This is the front skin of a laboratory cabinet: a sloping control face and, behind it, the shelf above the weighing cells. Depth is from the cabinet's front, height from the bench, width from the middle.

- Side panels, inner faces 978 mm apart, have this edge (depth, height): 0, 15; 0, 37; 52, 145; 252, 145. The skin is welded between them.
- The floor panel starts at depth 18.25, height 15.
- An upright wall, with a foot reaching back to 270, is welded on top at depth 252.
- Six weighing stems rise at depth 122, at a pitch of 152 mm. Each has a rubber dam ring for a 36 mm hole.
- Touchscreen behind the slope: module 165 × 100 mm, touch panel 178 × 108 mm, centred 63 mm up the slope. A yoke presses it on a gasket; the yoke's two M4 studs are welded on the slope's back, 105 mm to either side of the middle, 63 mm up. A 22 mm push button goes 168 mm to the right, 43 mm up.
- Acidic drips land on it.
- 200 a year.

Drips decide the construction: any seam between control face and shelf could leak onto the screen's electronics. So both come from one blank of 1 mm DC01, laser-cut, with three bends of 1 mm inside radius. The first turns an 18 mm flange back under the front to meet the floor. The last is the shelf's front edge.

The shelf runs on to 270 mm, so the wall's whole foot lies on it for welding. After welding the skin is powder-coated.

The slope is 120 mm long. The 168 × 100 mm window fits with 13 mm below it and 7 mm above. It is smaller than the touch panel all round, so there is a rim of 5 mm at the sides and 4 mm above and below for a gasket. The yoke's studs are bought parts and not in the model; they are welded on before coating, and their threads are masked. The button hole is 22.3 mm. The stem holes are 36 mm for the dam rings.

The model, in build123d:

```python
"""Base shell."""

import math
from build123d import *

STATIONS, PITCH = 6, 152
STATION_X = [PITCH * (k - (STATIONS - 1) / 2) for k in range(STATIONS)]
DRIP_Y = 122  # the line of the weighing stems
WIDTH = 980
SKIN, BEND = 1, 1
FOOT_H = 15
FOOT_Y = 28
STRIP_Z, FASCIA_RUN, DECK_Z = 37, 52, 145
WALL_Y, WALL_LIP = 252, 18
INSIDE_X = WIDTH / 2 - SKIN
FASCIA_LEAN = math.degrees(math.atan2(FASCIA_RUN, DECK_Z - STRIP_Z))
FASCIA = Plane((0, 0, STRIP_Z)).rotated((90 - FASCIA_LEAN, 0, 0))
TUBE = 20
SILL_Y = FOOT_Y - TUBE / 2
WINDOW_W, WINDOW_H, SCREEN_UP = 168, 100, 63
BUTTON_X = 168
BUTTON_UP = 43
BUTTON_HOLE = 22.3
STEM_HOLE = 36


def strip(plane, t, corners, radii):
    """The section of a bent sheet: its centre line through the corners, with the inside radius of each bend."""
    corners = [Vector(c) for c in corners]
    ways = [(b - a).normalized() for a, b in zip(corners, corners[1:])]
    normals = [Vector(-w.Y, w.X) for w in ways]
    mitres = [normals[0], *((a + b) / (1 + a.dot(b)) for a, b in zip(normals, normals[1:])), normals[-1]]
    turns = [math.copysign(1, a.cross(b).Z) for a, b in zip(ways, ways[1:])]
    left, right = ([c + m * side * t / 2 for c, m in zip(corners, mitres)] for side in (1, -1))
    with BuildSketch(plane) as section:
        with BuildLine():
            FilletPolyline(left, radius=[r + t * (turn < 0) for r, turn in zip(radii, turns)])
            FilletPolyline(right, radius=[r + t * (turn > 0) for r, turn in zip(radii, turns)])
            Line(left[0], right[0])
            Line(left[-1], right[-1])
        make_face()
    return section.sketch


def holes(plane, d, spots):
    with BuildSketch(plane) as section:
        with Locations(*spots):
            Circle(d / 2)
    return section.sketch


MID = SKIN / 2

knee, brow = (MID * math.tan(math.radians(a / 2)) for a in (FASCIA_LEAN, 90 - FASCIA_LEAN))
line = [(SILL_Y, FOOT_H + MID), (MID, FOOT_H + MID), (MID, STRIP_Z - knee), (FASCIA_RUN + brow, DECK_Z - MID), (WALL_Y + WALL_LIP, DECK_Z - MID)]
with BuildPart() as part:
    extrude(strip(Plane.YZ, SKIN, line, [BEND] * 3), INSIDE_X, both=True)
    with BuildSketch(FASCIA):
        with Locations((0, SCREEN_UP)):
            RectangleRounded(WINDOW_W, WINDOW_H, 2)
        with Locations((BUTTON_X, BUTTON_UP)):
            Circle(BUTTON_HOLE / 2)
    extrude(amount=-SKIN, mode=Mode.SUBTRACT)
    extrude(holes(Plane.XY.offset(DECK_Z), STEM_HOLE, [(x, DRIP_Y) for x in STATION_X]), -SKIN, mode=Mode.SUBTRACT)

result = part.part
```
